Housing for a servo motor's electromagnetic brake and rear bearing; 60,000 a year, IP65. Z counts back from the flange, X across, Y up, angles from X.

- Z 56: stator spigot 54.97 x 2.5, O-ring 55 x 1.
- Brake: 54.8 round, ending at Z 95. Three M2.5 screws at radius 24, from 105°; three heads, 4.5 x 2.5, protrude from 15°.
- Bearing 28 x 8 from Z 96.5. A 23 mm hub enters through its seat. Retainer: three M2, radius 16.2, from 45°.
- Z 100.5: encoder frame, bore 37.15, three M2.5, radius 21.2, from 45°; 1.5 peg at 315°.
- Every 90°: M3 tie screw from (26.5, -16.5), M2.5 cover screw with 4.5 dowel from (26.5, 16.5).
- Connector: Z 66.2, X -13, seat Y 30.7, pilot 5.75, M2 at Z ±7.5. Its plug's two M2 screws, at Z ±2.7 from the same centre and X -5.4, need room for their tips down to Y 29.4.

Elsewhere: 60 square, clearing M5 heads on PCD 70. Bearing loads: 118 N radial, 148 N rearward. Brake: 2.2 N·m.

The brake is a magnet, so steel this close to it would draw flux away from its working gap. Aluminium does not, and at 60,000 a year a pressure die casting in A380 pays.

The bore is cast with draft and turned to 55, which leaves 2.2 to 2.5 mm of wall at the flats behind the O-ring's step. Corner flutes centred on the flange bolts let a key through.

The rear wall is 5.5 mm thick where it works. Pockets 3 mm deep take the brake's protruding screw heads with 0.5 to spare. Six ribs, 5.6 wide, stand between them, and the brake's and the encoder frame's screws all fall on ribs.

A boss, turned to 37, centres the encoder frame outside and holds the bearing inside. The seat is 7.85 deep for an 8 mm bearing, so the retainer clamps the outer ring and not the boss. The shoulder's opening is 24.5, which lets the 23 mm hub in from behind. A flat pad on top seats the connector.

CAD program (CadQuery, mm):

```python
"""Brake housing."""

import math
import cadquery as cq

HALF = 30  # half the frame
BOLT_PCD = 70
BOLT_AT = BOLT_PCD / 2 * math.cos(math.radians(45))
FLUTE_AT = 19.8  # the corner flutes are centred on the bolts
EDGE_R = 0.9
SCREW_OUT, SCREW_SIDE = 26.5, 16.5  # tie screws and cover screws, one of each at every corner
TIE_HOLE = 3.4
LEAD_IN = 0.4
STOCK = 0.4  # on the machined faces of castings
HOUSING_Z = 56
COVER_Z = 100.5
REGISTER_D = 55  # H7
GLAND_DEEP, GLAND_WIDE = 0.8, 1.3
GLAND_D = REGISTER_D + 2 * GLAND_DEEP
CORE_DRAFT = 2
REAR_OD = 28
REAR_W = 8
REAR_Z = 96.5
RING_PROUD = 0.15  # the rear bearing's outer ring stands out of its seat, so that the retainer clamps it
RETAINER_R = 16.2
PEG_HOLE = 1.6
BODY_DRAFT = 0.5
SHORT_INSERT_H, TIP_ROOM, TIP_HOLE = 3, 1.8, 2.2  # the connector's inserts for its plug's M2 screws, and the room under them for the screws' tips
BRAKE_R = 24  # of the brake's screws, and of the ribs' middles
RIB_ANGLE = 45  # the first of the housing's six ribs
MOUNT_ANGLE = RIB_ANGLE + 60
NAVE_Z = 95  # the housing's face that the brake is screwed to
SMALL_HOLE = 2.7  # for M2.5
CAST_BORE, BORE_DRAFT = 54.4, 0.7
WALL_Z, WALL_RIB = 98, 5.6  # the floor of the rear wall's pockets, which take the plate screws' heads, and the ribs between them
BOSS_D, SHOULDER_D = 37, 24.5  # the brake's hub goes in through the bearing's shoulder
BOSS_Z = REAR_Z + REAR_W - RING_PROUD
RETAINER_THREAD = (2, 5.6, 6.8)
COVER_THREAD = (2.5, 7.3, 8.5)
FRAME_THREAD = (2.5, COVER_Z - NAVE_Z + 1, COVER_Z - NAVE_Z + 2)  # right through
PAD_TOP, PAD_END = 30.7, 75.8
PAD_W = 17.5
PAD_HOLE = 6
PAD_THREAD = (2, 4.5, 5.2)
FRAME_R = 21.2  # of the encoder frame's three screws and two peg places; only the second has a peg into the housing
FRAME_PEG_ANGLE = 135
FRAME_PEG_DEEP = 1.5
DOWEL_SEAT = 4.8
DOWEL_DEEP = 1
BRAKE_AT = (66.2, -13, 34.2)
BASE_SCREW = 7.5
BASE_INSERTS = [(-2.7, 7.6), (2.7, 7.6)]
TAP_DRILL = {2: 1.6, 2.5: 2.05, 3: 2.5, 4: 3.3}


def tan(degrees):
    return math.tan(math.radians(degrees))


def polar(r, degrees, side=0):
    """The point r along the ray at that angle, and side to its left."""
    c, s = math.cos(math.radians(degrees)), math.sin(math.radians(degrees))
    return (r * c - side * s, r * s + side * c)


def circle_of(r, count, first):
    return [polar(r, first + k * 360 / count) for k in range(count)]


def pinwheel(out, side):
    return [polar(out, 90 * k, side) for k in range(4)]


TIES = pinwheel(SCREW_OUT, -SCREW_SIDE)
LUGS = pinwheel(SCREW_OUT, SCREW_SIDE)
MOUNTS = circle_of(BRAKE_R, 3, MOUNT_ANGLE)
RETAINER_SCREWS = circle_of(RETAINER_R, 3, RIB_ANGLE)
FRAME_SCREWS = circle_of(FRAME_R, 3, RIB_ANGLE)
FRAME_PEGS = circle_of(FRAME_R, 2, FRAME_PEG_ANGLE)


def level(z):
    """The plane across the axis at z, facing the rear."""
    return cq.Workplane("XY", origin=(0, 0, z))


def turned(*points):
    """A closed (radius, z) outline, revolved; a third number rounds that corner."""
    outline = cq.Sketch().polygon([p[:2] for p in (*points, points[0])])
    for p in points:
        if len(p) == 3:
            corner = cq.selectors.NearestToPointSelector((p[0], p[1], 0))
            outline = outline.reset().vertices(corner).fillet(p[2])
    return cq.Workplane("XZ").placeSketch(outline.reset()).revolve(360, (0, 0, 0), (0, 1, 0))


def tapped_holes(plane, places, thread):
    """Blind tapped holes, from the plane down."""
    d, tapped, drilled = thread
    core = TAP_DRILL[d] / 2
    hole = turned((0, 0), (d / 2, 0), (d / 2, -tapped), (core, -tapped), (core, -drilled), (0, -drilled - core * tan(20))).val()
    return plane.pushPoints(places).eachpoint(lambda loc: hole.moved(loc), useLocalCoordinates=True)


def fluted():
    """The frame's section: a square with a flute at each corner."""
    size = 2 * (HALF - FLUTE_AT)
    return (
        cq.Sketch()
        .rect(2 * HALF, 2 * HALF)
        .rarray(2 * HALF, 2 * HALF, 2, 2)
        .rect(size, size, mode="s")
        .reset()
        .vertices(cq.selectors.BoxSelector((-BOLT_AT, -BOLT_AT, -1), (BOLT_AT, BOLT_AT, 1)))
        .fillet(BOLT_AT - FLUTE_AT)
        .reset()
        .vertices(">X or <X or >Y or <Y")
        .fillet(EDGE_R)
        .reset()
    )


PAD_SCREWS = [(-BASE_SCREW, 0), (BASE_SCREW, 0)]
PAD_RELIEF = PAD_TOP - (BRAKE_AT[2] - SHORT_INSERT_H - TIP_ROOM)


def wall_pocket(inner, outer, z):
    """The rear wall's pocket between the first two ribs."""
    side = WALL_RIB / 2
    apex = polar(side / math.sin(math.radians(30)), RIB_ANGLE + 30)
    wedge = [apex, polar(2 * HALF, RIB_ANGLE, side), polar(2 * HALF, RIB_ANGLE + 60, -side), apex]
    between_ribs = (
        cq.Sketch()
        .circle(outer)
        .circle(inner, mode="s")
        .polygon(wedge, mode="i")
        .reset()
        .vertices()
        .fillet(1.5)
        .reset()
    )
    return (
        level(z)
        .placeSketch(between_ribs)
        .extrude(WALL_Z - z, taper=CORE_DRAFT)
        .faces(">Z")
        .edges()
        .fillet(0.6)
    )


def brake_housing_casting():
    front, nave, rear, boss_end = HOUSING_Z - STOCK, NAVE_Z - STOCK, COVER_Z + STOCK, BOSS_Z + STOCK
    bore, boss, seat, shoulder = CAST_BORE / 2, BOSS_D / 2, REAR_OD / 2 - STOCK, SHOULDER_D / 2 - STOCK
    floor, lean = bore - (nave - front) * tan(BORE_DRAFT), lambda depth: depth * tan(CORE_DRAFT)
    pad = (
        level(front)
        .moveTo(-FLUTE_AT, PAD_TOP + STOCK + 0.1 - 3.5)
        .rect(PAD_W, 3.5, centered=False)
        .extrude(PAD_END - front, taper=BODY_DRAFT)
    )
    casting = (
        level(front)
        .placeSketch(fluted())
        .extrude(rear - front, taper=BODY_DRAFT)
        .union(pad)
        .union(turned((0, rear - 1), (boss + 2, rear - 1), (boss + 2, rear), (boss + STOCK + lean(4), rear, 0.8), (boss + STOCK, boss_end), (0, boss_end)))
        .cut(turned((0, front), (bore, front), (floor, nave), (shoulder, nave), (shoulder - lean(3), REAR_Z + STOCK),
                    (seat - lean(REAR_W), REAR_Z + STOCK, 0.8), (seat, boss_end), (0, boss_end)))
    )
    pocket = wall_pocket(boss, floor, nave)
    for k in range(6):
        casting = casting.cut(pocket.rotate((0, 0, 0), (0, 0, 1), 60 * k))
    return casting


def housing_bores():
    """(radius, z) of what is turned from the front, down to the brake's face, and from the rear, through the bearing's seat."""
    c, register, gland, seat, shoulder = LEAD_IN, REGISTER_D / 2, GLAND_D / 2, REAR_OD / 2, SHOULDER_D / 2
    step = HOUSING_Z + GLAND_WIDE
    return ([(gland + 0.3, HOUSING_Z), (gland, HOUSING_Z + 0.3), (gland, step), (register, step), (register, NAVE_Z), (shoulder - 1, NAVE_Z)],
            [(seat + c, BOSS_Z), (seat, BOSS_Z - c), (seat, REAR_Z), (shoulder + c, REAR_Z), (shoulder, REAR_Z - c), (shoulder, NAVE_Z - 1)])


c, boss = LEAD_IN, BOSS_D / 2
brake_seat, bearing_seat = housing_bores()
housing = (
    brake_housing_casting()
    .cut(turned((0, HOUSING_Z - 1), (2 * HALF, HOUSING_Z - 1), (2 * HALF, HOUSING_Z), *brake_seat, (0, NAVE_Z)))
    .cut(turned((0, BOSS_Z + 1), (2 * HALF, BOSS_Z + 1), (2 * HALF, COVER_Z), (boss, COVER_Z), (boss, BOSS_Z - c), (boss - c, BOSS_Z), *bearing_seat,
                (0, NAVE_Z - 1)))
    .cut(level(HOUSING_Z).pushPoints(TIES).circle(TIE_HOLE / 2).extrude(COVER_Z - HOUSING_Z))
    .cut(level(NAVE_Z).pushPoints(MOUNTS).circle(SMALL_HOLE / 2).extrude(COVER_Z - NAVE_Z))
    .cut(tapped_holes(level(BOSS_Z), RETAINER_SCREWS, RETAINER_THREAD))
    .cut(tapped_holes(level(COVER_Z), FRAME_SCREWS, FRAME_THREAD))
    .cut(level(COVER_Z).pushPoints([FRAME_PEGS[1]]).circle(PEG_HOLE / 2).extrude(-FRAME_PEG_DEEP))
    .cut(tapped_holes(level(COVER_Z), LUGS, COVER_THREAD))
    .cut(level(COVER_Z).pushPoints(LUGS).circle(DOWEL_SEAT / 2).extrude(-DOWEL_DEEP))
)

# the pad on the motor's upper side, with X along the motor
pad_top = cq.Workplane("ZX", origin=(BRAKE_AT[1], PAD_TOP, BRAKE_AT[0]))
housing = (
    housing
    .cut(pad_top.rect(2 * HALF, 2 * HALF).extrude(1))
    .cut(pad_top.circle(PAD_HOLE / 2).extrude(-12))
    .cut(pad_top.pushPoints(BASE_INSERTS).circle(TIP_HOLE / 2).extrude(-PAD_RELIEF))
    .cut(tapped_holes(pad_top, PAD_SCREWS, PAD_THREAD))
)

result = housing
```
